Before a greenhouse robot drives onto its pipe rails, an ultrasonic sensor at each end looks straight down to find the pipe. The sensor is an M12 barrel with two thin 17 mm nuts, and its face must sit 90 mm above the floor on the pipe's centre line. Its holder fastens to the upright face of a 38.1 mm square frame tube, where two M5 threads lie 12 mm either side of that line and 148.6 mm above the floor, while a skirt passes as close as 32 mm in front of the tube. Only the sensor's 28 g with its nuts and the shaking of travel load it; the place is damp, and 100 are needed a year.

With so little load, stiffness against shaking and room for a spanner decide the shape. An L of 3.04 mm mild steel, laser-cut, bent once and zinc-plated, is enough.

The upright is 40 mm wide and has two 5.5 mm holes for the M5 screws. The foot's underside lies 44.6 mm below them, 104 mm above the floor. The sensor then reaches 14 mm below the foot to bring its face to 90 mm, and its nuts allow fine setting.

The 12.5 mm sensor hole is 18 mm from the tube's face. A 17 mm nut is 9.8 mm from centre to corner, so it clears the start of the bend by 1.6 mm; closer in, it would ride up on the radius. The foot ends 29 mm out, which still leaves 3 mm to the skirt.

The model, in CadQuery:

```python
"""Rail sensor bracket. The origin lies on the tube's face, midway between the two M5 screws and 148.6 above the floor; x runs along the tube, -y out toward the skirt, z up."""

import cadquery as cq

gauge, gauge_r = 3.04, 3.5  # small brackets
plate = 9.53  # thickness of the pads under the frame, whose undersides lie pad_z above the floor
clear = {3: 3.4, 4: 4.5, 5: 5.5, 6: 6.6, 8: 9, 10: 11}
tube = 38.1
pad_z = 120
frame_under = pad_z + plate
frame_z = frame_under + tube / 2
hanger_holes = (-12, 12)
hanger_foot_z = 104
sensor_out = 18

drop = frame_z - hanger_foot_z
skin = gauge_r + gauge  # outside radius of the bend

piece = (
    cq.Workplane("YZ")
    .moveTo(-sensor_out - 11, -drop)
    .lineTo(-skin, -drop)
    .tangentArcPoint((0, skin - drop), relative=False)
    .lineTo(0, 12)
    .lineTo(-gauge, 12)
    .lineTo(-gauge, skin - drop)
    .tangentArcPoint((-skin, gauge - drop), relative=False)
    .lineTo(-sensor_out - 11, gauge - drop)
    .close()
    .extrude(20, both=True)
)

# screw holes through the upright
piece = (
    piece.copyWorkplane(cq.Workplane("XZ"))
    .pushPoints([(x, 0) for x in hanger_holes])
    .circle(clear[5] / 2)
    .cutBlind(gauge)
)

# sensor hole through the foot
piece = (
    piece.copyWorkplane(cq.Workplane("XY", origin=(0, -sensor_out, gauge - drop)))
    .circle(12.5 / 2)
    .cutBlind(-gauge)
)

result = piece
```
